A robot vacuum's suction impeller, 44 mm across, needs a front disc that closes its blade channels and leads the air in. Measured along the axis from the housing's outer inlet face, the housing wall reaches from 0 to 1.8 mm and has a 26 mm inlet hole. The impeller's seven blades, of PA6-GF30, are 1.2 mm thick at the back plate and 1.0 mm at their front ends, which lie at 3.4 mm. They run from radius 12 to 21 mm, curved backward at 22° to the tangent, and their channels should be 5 mm wide, up to a back plate at 8.8 mm. The rotor turns at 38,000 rpm; after joining it is balanced, and some material may be trimmed off near the inlet. Air that slips back past the disc into the inlet is lost suction. The need is 100,000 a year.

Rim speed is 87 m/s. For a flat ring with a 22 mm hole that means a hoop stress of about 9 MPa at the hole, so glass-filled nylon is ample, and it welds to blades of the same material.

The disc is 1.4 mm thick, with its inner face at 3.8 mm, which gives the 5 mm channels. Seven grooves, 0.4 mm deep and 1.2 mm wide, follow the blades' curve and take their ends with 0.1 mm to spare on each side. They set the disc's angle and centre it before welding.

To limit the air that slips back, a collar round the 22 mm eye reaches forward to 0.6 mm, inside the housing's inlet hole. That leaves about 0.8 mm round the collar and 0.6 mm between disc and housing, so leaking air has to turn a corner through two narrow gaps. The collar's 1.2 mm wall is also where material can be trimmed for balance. All faces draw along the axis, and the mould parts at the weld face.

The model, in CadQuery:

```python
"""Impeller shroud."""

import math
import cadquery as cq

DRAFT = 1
IMPELLER_D, EYE_D, BLADES, BLADE_ANGLE, BLADE_T, BLADE_Z, BLADE_SEAT = 44, 22, 7, 22, 1.2, (3.8, 8.8), 0.4


def polar(r, degrees, about=(0, 0)):
    return about[0] + r * math.cos(math.radians(degrees)), about[1] + r * math.sin(math.radians(degrees))


def drafted(sketch, z0, z1, draft=DRAFT):
    """The sketch extruded from z0 to z1, up or down, narrowing by the draft."""
    solid = sketch.extrude(abs(z1 - z0), taper=draft)
    if z1 < z0:
        solid = solid.mirror("XY")
    return solid.translate((0, 0, z0))


def turned(points):
    """A profile of (radius, z), revolved about z."""
    return cq.Workplane("XZ").polyline(points).close().revolve(360, (0, 0, 0), (0, 1, 0))


def blade_plan(thick):
    """Backward-curved, at one angle from the eye to the rim."""
    inner, outer = EYE_D / 2 + 1.6, IMPELLER_D / 2 - 1.6
    spiral = [polar(r, -math.degrees(math.log(r / inner) / math.tan(math.radians(BLADE_ANGLE)))) for r in (inner, math.sqrt(inner * outer), outer)]
    start, middle, end = [cq.Vector(x, y, 0) for x, y in spiral]
    arc = cq.Edge.makeThreePointArc(start, middle, end)
    centre, half = arc.arcCenter(), thick / 2

    def beside(point, distance):
        p = point + (point - centre).normalized() * distance
        return p.x, p.y

    start_tip = start - arc.tangentAt(0) * half
    end_tip = end + arc.tangentAt(1) * half
    return (
        cq.Workplane("XY")
        .moveTo(*beside(end, half))
        .threePointArc(beside(middle, half), beside(start, half))
        .threePointArc((start_tip.x, start_tip.y), beside(start, -half))
        .threePointArc(beside(middle, -half), beside(end, -half))
        .threePointArc((end_tip.x, end_tip.y), beside(end, half))
        .close()
    )


eye, z = EYE_D / 2, BLADE_Z[0]
shroud = turned([(eye, z), (IMPELLER_D / 2, z), (IMPELLER_D / 2 - 0.05, z - 1.4), (eye + 1.2, z - 1.4), (eye + 1.1, 0.6), (eye - 0.1, 0.6)])
groove = drafted(blade_plan(BLADE_T), z, z - BLADE_SEAT)
for i in range(BLADES):  # grooves into which the blades are welded
    shroud = shroud.cut(groove.rotate((0, 0, 0), (0, 0, 1), i * 360 / BLADES))

result = shroud
```
